Design the long edge member of a welded deck frame that carries a simulator cab.

- It lies under an 8 mm steel plate, which is welded to it. Above its centreline the plate has 13.5 mm holes at −360, −280, 280 and 360 mm from its middle.
- The cab is held there by M12 bolts of class 8.8, tightened fully from above. Nobody can reach a nut below.
- At both ends it meets a shorter member. The joint faces lie 30° from square and 807 mm apart on the centreline, with the outer side the longer.
- The frame is 40 mm deep.
- A tipping cab loads the four bolts with 8 kN together. The ends carry it.
- Painted; 90 a year.

The bolts decide this one. They need threads from above that stand full tightening, and a tube wall of 4 mm would hold little more than two turns of M12. Solid 40 mm square bar in S235 gives 22 mm of thread, almost twice the bolt's diameter, and welds like the rest of the frame. The tap drill ends about 13 mm above the underside, so the holes stay closed.

With 2 kN at each bolt and the ends 403 mm from the middle, the bending moment is 2 × 123 + 2 × 43 = 332 N m. Even with a 12 mm slot taken right through the section for the thread, that is 332,000 / 7,470 = 44 MPa.

The bar is sawn at 30° at both ends, 830 mm on the outside and 784 inside. It is tapped after welding, through the plate's holes, so that the threads line up with them whatever the welding has moved.

CAD program (FreeCAD, mm):

```python
"""Long rim."""

import math
import FreeCAD as App
import Part
from FreeCAD import Vector

PITCH = {4: 0.7, 5: 0.8, 6: 1, 8: 1.25, 10: 1.5, 12: 1.75, 16: 2}  # ISO 261 coarse
COS30 = math.cos(math.radians(30))
DECK_R = 560
DECK_W = 280
RIM = 40
RIM_MITRE = 30
BAR_R = 2  # edge radius of the solid EN 10059 square bar
LONG_SIDE = 2 * DECK_R * COS30 - DECK_W / 2
PAYLOAD_BOLT = 12
PAYLOAD_DEEP = 22
PAYLOAD_X = (-360, -280, 280, 360)


def core(size):
    """The tap drill."""
    return {8: 6.8, 12: 10.2}.get(size, size - PITCH[size])


def blind(d, depth):
    return Part.makeCylinder(d / 2, depth, Vector(0, 0, -depth))


def tapped(size, depth):
    return blind(size, depth).fuse(blind(core(size), depth + 3 * PITCH[size]))


def rounded_bar(side, radius, length):
    """Square bar along x, centred on the origin, with its long edges rounded."""
    box = Part.makeBox(length, side, side, Vector(-length / 2, -side / 2, -side / 2))
    long_edges = [e for e in box.Edges if e.BoundBox.XLength > length / 2]
    return box.makeFillet(radius, long_edges)


def mitred_tube(side, wall, radius, length, mitre):
    """Square tube along x, or bar if it has no wall, mitred at both ends; its long side faces -y."""
    slant = side * math.tan(math.radians(mitre))
    tube = rounded_bar(side, radius, length + 2 * slant)
    if wall:
        tube = tube.cut(rounded_bar(side - 2 * wall, radius - wall, length + 2 * slant))
    outline = Part.makePolygon([
        Vector(-length / 2 - slant, -side, -side),
        Vector(length / 2 + slant, -side, -side),
        Vector(length / 2 - slant, side, -side),
        Vector(-length / 2 + slant, side, -side),
        Vector(-length / 2 - slant, -side, -side),
    ])
    return tube.common(Part.Face(outline).extrude(Vector(0, 0, 2 * side)))


RIM_SLANT = RIM * math.tan(math.radians(RIM_MITRE))
LONG_RIM_L = LONG_SIDE - RIM_SLANT

bar = mitred_tube(RIM, 0, BAR_R, LONG_RIM_L, RIM_MITRE)
rim = bar
for x in PAYLOAD_X:
    rim = rim.cut(tapped(PAYLOAD_BOLT, PAYLOAD_DEEP).translated(Vector(x, 0, RIM / 2)))

result = rim.removeSplitter()
Part.show(result)
```
